- Purpose: the lower half of a generator's fuel tank, joined fuel-tight to an upper half.
- Datum: centre of the joint plane, X lengthwise, Y across, seen from above.
- Upper half: its walls stand on a 580 x 416 mm outline with cut corners, inside a flat flange of 612 x 444 mm.
- Four mounting sleeves, 10 mm across, pass through at X ±292, Y ±208.
- A fuel valve's boss with a 14 mm pilot goes at X 232, Y -25, and a 6 mm vent pipe at X 205, Y -140.
- The tank rests on two lengthwise rails. Their inner edges are 392 mm apart and their tops 4 mm below the joint. Between them, 75 mm below the joint is free, but only 66 mm in the last 10 mm before the rail on the +Y side, where the control panel's box stands.
- It must hold at least 9 L below the joint.
- Load: 190 N of fuel, with engine vibration.
- 50,000 a year.

The piece must hang between the rails and still meet an upper half that is wider than the gap. So it is a pan with a broad flat flange: the pan is 540 x 372 mm at its mouth, and the flange runs out to 612 x 444 mm. The strip outside the upper half's walls, about 10 mm wide, takes the seam weld. The corner holes lie outside the seam.

The pan is 55 mm deep and holds about 532 × 364 × 55 mm, or 10.4 L after its roundings. About 10 mm remains to each rail.

I choose 1 mm DC01, a drawing steel. Deep drawing makes the pan without seams. It asks for sloped walls, here 8 degrees, corners of 50 mm and a floor edge of 18 mm. Trimming and piercing follow, with 11 mm holes for the sleeves, 14.2 for the boss and 6.1 for the pipe. The outside is powder coated after welding.

CAD program (CadQuery, mm):

```python
"""Tank bottom, drawn upside down: Z points down, and Y is the reverse of the brief's. The joint plane is at Z = -1."""

from math import cos, radians, tan
import cadquery as cq

TANK_T = 1
TANK_L = 580
TANK_W = 416
TANK_DEEP = 55
TANK_BOLTS = [(x, y) for x in (-292, 292) for y in (-208, 208)]
SLEEVE_D = 10
SPIGOT_D = 6
OUTLET_AT = (232, -25)
VENT_AT = (205, -140)
OUTLET_PILOT = 14

TANK_BOTTOM_HOLES = {
    SLEEVE_D + 1: TANK_BOLTS,
    OUTLET_PILOT + 0.2: [(OUTLET_AT[0], -OUTLET_AT[1])],
    SPIGOT_D + 0.1: [(VENT_AT[0], -VENT_AT[1])],
}


def cup(length, width, corner_r, height, slope, top_r, root_r, t, reach=25):
    """One face of a drawn shell on its flange: the outer one for t = 0, the inner one for the sheet's thickness."""
    by = t / cos(radians(slope)) - t * tan(radians(slope))
    outline = (
        cq.Sketch()
        .rect(length - 2 * by, width - 2 * by)
        .vertices()
        .fillet(corner_r - by)
    )
    flange = (
        cq.Workplane("XY", origin=(0, 0, -20))
        .rect(length + 2 * reach, width + 2 * reach)
        .extrude(20 - t)
    )
    root = cq.selectors.BoxSelector(
        (-length / 2 - 1, -width / 2 - 1, -t - 0.1),
        (length / 2 + 1, width / 2 + 1, -t + 0.1),
    )
    return (
        cq.Workplane("XY", origin=(0, 0, -t))
        .placeSketch(outline)
        .extrude(height, taper=slope)
        .faces(">Z")
        .edges()
        .fillet(top_r - t)
        .union(flange)
        .edges(root)
        .fillet(root_r + t)
    )


def tank_bottom_form(t):
    return cup(540, 372, 50, TANK_DEEP, 8, 18, 5, t, 80)


tank_flange = (
    cq.Workplane("XY", origin=(0, 0, -19))
    .rect(TANK_L + 32, TANK_W + 28)
    .extrude(219)
    .edges("|Z")
    .fillet(14)
)

# The sheet between a form's two faces, trimmed to an outline.
result = tank_bottom_form(0).cut(tank_bottom_form(TANK_T)).intersect(tank_flange)

for d, spots in TANK_BOTTOM_HOLES.items():
    result = result.cut(
        cq.Workplane("XY", origin=(0, 0, -5))
        .pushPoints(spots)
        .circle(d / 2)
        .extrude(TANK_DEEP + 5)
    )
```
